Base body for a small indoor four-wheeled crane vehicle, 120 a year. Datum: centre of its top, 55 mm above the floor; x rearward, y sideways, mm.

- Two drive gearmotors back to back across the vehicle, axis x 45, 20 down. Each: 37 diameter, 48.5 long behind its mounting face, 14 threaded nose, 20 shaft.
- Front M6 axles: x -45, 20 down.
- Upright slewing motor, 14 nose: x -55; up to 1 Nm.
- Battery, 98 x 70 x 47, 0.8 kg: on top, x -1 to 97, needs a rear stop. M5 front stop: x -5.75, y 12.
- Battery holder, 2.9 screws: x 23 and 71, y ±41.
- Crane stops, 2.2 screws: x -50 and -36, y ±24.5.
- Lead grommet, 8 hole: x -7.
- Tag strip, M2: x -5 and 11, 21 down, +y side.
- Rear: M12 cable gland, 32.5 down; 290 g ballast, two M4, y ±13, 12.5 down.

Wheel hubs start at y ±61.5.

Flat faces suit all these parts, so one folded sheet can carry them. I use 1.2 mm DC01 steel, laser cut, bent and powder coated black. At 120 a year this needs no special tooling.

The channel is 105 mm wide outside and 102.6 mm inside, which takes two motors of 48.5 mm back to back. With one in place, 54 mm remains. The second needs 68.5 mm with its shaft, so it cannot go in straight from the side. The nose holes are therefore 14.4 mm slots, open at the bottom, and the motors slide up into them.

The sides are 42 mm deep and end 13 mm above the floor. At the rear a 44 mm wide tab folds down for gland and ballast, with 2 mm reliefs beside it. Next to it two lips, 10 mm wide, fold up 9 mm and stop the battery with 0.5 mm of play. All bends have a 1.2 mm inside radius.

The part in FreeCAD (millimetres):

```python
"""Chassis."""

import math

import FreeCAD as App
import Part
from FreeCAD import Vector

deck_l, deck_w, deck_z, side_h, sheet, bend_r = 190, 105, 55, 42, 1.2, 1.2
bevel_l, bevel_h = 22, 36
axle_x, axle_z, slew_x, lead_x = 45, 35, -55, -7
tab_w, tab_end_w, relief_w, relief_l, gland_z = 44, 26, 2, 4, 22.5  # rear tab for the cable gland
ballast_z = 42.5
ballast_pitch = 26
nose_hole, gland_hole, grommet_hole = 14.4, 12.5, 8
strip_x = 3
strip_z = 34
tag_pitch = 8
clear = {2: 2.4, 2.2: 2.7, 2.5: 2.7, 2.9: 3.4, 3: 3.2, 4: 4.5, 5: 5.5, 6: 6.4}
battery_l = 98
battery_w = 70
battery_x = -1
holder_x = 47
wall_t = 8
holder_pitch = 48
pad_gap = 2
lip_w, lip_h, stop_play, battery_stop_y, battery_stop_d = 10, 9, 0.5, 12, 8.5  # two lips behind it and an M5 cap head in front
lip_x, lip_y = battery_x + battery_l + stop_play, tab_w / 2 + relief_w + lip_w / 2
wall_y = (battery_w + wall_t) / 2 + pad_gap
stop_x = -43
stop_y = 24.5
stop_pitch = 14
SIDES = (-1, 1)
X, Y = Vector(1, 0, 0), Vector(0, 1, 0)

holder_screws = [(holder_x + i * holder_pitch / 2, s * wall_y) for s in SIDES for i in SIDES]
stop_screws = [(stop_x + i * stop_pitch / 2, s * stop_y) for s in SIDES for i in SIDES]
strip_screws = [strip_x + i * tag_pitch / 2 * 2 for i in SIDES]
ballast_screws, battery_stop = [s * ballast_pitch / 2 for s in SIDES], (battery_x - stop_play - battery_stop_d / 2, battery_stop_y)
tab_holes = [(0, gland_z, gland_hole), *[(y, ballast_z, clear[4]) for y in ballast_screws]]
deck_holes = [(slew_x, 0, nose_hole), (lead_x, 0, grommet_hole), (*battery_stop, clear[5]),
              *[(x, y, clear[2.9]) for x, y in holder_screws], *[(x, y, clear[2.2]) for x, y in stop_screws]]


def rounded_box(width, height, radius):
    """Box on the lower edge of the sides, its two long top edges rounded."""
    box = Part.makeBox(deck_l, width, height, Vector(-deck_l / 2, -width / 2, -side_h))
    edges = [e for e in box.Edges if e.BoundBox.XLength > deck_l / 2 and e.BoundBox.ZMin > -side_h / 2]
    return box.makeFillet(radius, edges)


def bent_strip(start_x, bend_x, bend_z, end_z, width, up):
    """Strip that runs along +x and bends up (1) or down (-1) about (bend_x, bend_z)."""
    def point(x, z):
        return Vector(x, -width / 2, z)

    def arc(radius):
        d = radius * math.sqrt(0.5)
        return Part.Arc(
            point(bend_x, bend_z - up * radius),
            point(bend_x + d, bend_z - up * d),
            point(bend_x + radius, bend_z),
        ).toShape()

    outer, inner = bend_r + sheet, bend_r
    flat = Part.makePolygon([
        point(bend_x, bend_z - up * inner),
        point(start_x, bend_z - up * inner),
        point(start_x, bend_z - up * outer),
        point(bend_x, bend_z - up * outer),
    ])
    flange = Part.makePolygon([
        point(bend_x + outer, bend_z),
        point(bend_x + outer, end_z),
        point(bend_x + inner, end_z),
        point(bend_x + inner, bend_z),
    ])
    wire = Part.Wire([*flat.Edges, arc(outer), *flange.Edges, arc(inner)])
    return Part.Face(wire).extrude(Vector(0, width, 0))


# folded deck and sides
inside = rounded_box(deck_w - 2 * sheet, side_h - sheet, bend_r)
body = rounded_box(deck_w, side_h, bend_r + sheet).cut(inside)

half = [(deck_l / 2, 0), (deck_l / 2, bevel_h - side_h), (deck_l / 2 - bevel_l, -side_h)]
points = [Vector(x, -deck_w, z) for x, z in [(-x, z) for x, z in half] + half[::-1]]
outline = Part.Face(Part.makePolygon(points + points[:1])).extrude(Vector(0, 2 * deck_w, 0))
# the drive motors slide in from below
motor_holes = Part.makeCylinder(nose_hole / 2, 2 * deck_w, Vector(axle_x, -deck_w, axle_z - deck_z), Y)
motor_slots = Part.makeBox(
    nose_hole, 2 * deck_w, side_h,
    Vector(axle_x - nose_hole / 2, -deck_w, axle_z - deck_z - side_h),
)
axle_holes = Part.makeCylinder(clear[6] / 2, 2 * deck_w, Vector(-axle_x, -deck_w, axle_z - deck_z), Y)
relief_y = tab_w / 2 + relief_w
relief = Part.makeBox(
    2 * relief_l, 2 * relief_y, 4 * sheet,
    Vector(deck_l / 2 - relief_l, -relief_y, -2 * sheet),
)
body = body.common(outline).cut(motor_holes).cut(motor_slots).cut(axle_holes).cut(relief)

# rear tab, bent down
bend = bend_r + sheet
tab = bent_strip(deck_l / 2 - relief_l, deck_l / 2 - bend, -bend, -side_h, tab_w, -1)
for s in SIDES:
    x = deck_l / 2 - 2 * sheet
    corner = Part.makePolygon([
        Vector(x, s * tab_w / 2, -relief_l),
        Vector(x, s * tab_w / 2, -side_h),
        Vector(x, s * tab_end_w / 2, -side_h),
        Vector(x, s * tab_w / 2, -relief_l),
    ])
    tab = tab.cut(Part.Face(corner).extrude(Vector(4 * sheet, 0, 0)))
body = body.fuse(tab)

# battery lips, bent up
lip = bent_strip(deck_l / 2, lip_x - bend_r, bend_r, lip_h, lip_w, 1)
for s in SIDES:
    body = body.fuse(lip.translated(Vector(0, s * lip_y, 0)))

for x, y, d in deck_holes:
    body = body.cut(Part.makeCylinder(d / 2, 2 * sheet, Vector(x, y, -2 * sheet)))
for y, z, d in tab_holes:
    body = body.cut(Part.makeCylinder(d / 2, 2 * sheet, Vector(deck_l / 2 - 2 * sheet, y, z - deck_z), X))
for x in strip_screws:
    body = body.cut(
        Part.makeCylinder(clear[2] / 2, 2 * sheet, Vector(x, deck_w / 2 - 2 * sheet, strip_z - deck_z), Y)
    )

result = body.removeSplitter()
Part.show(result)
```
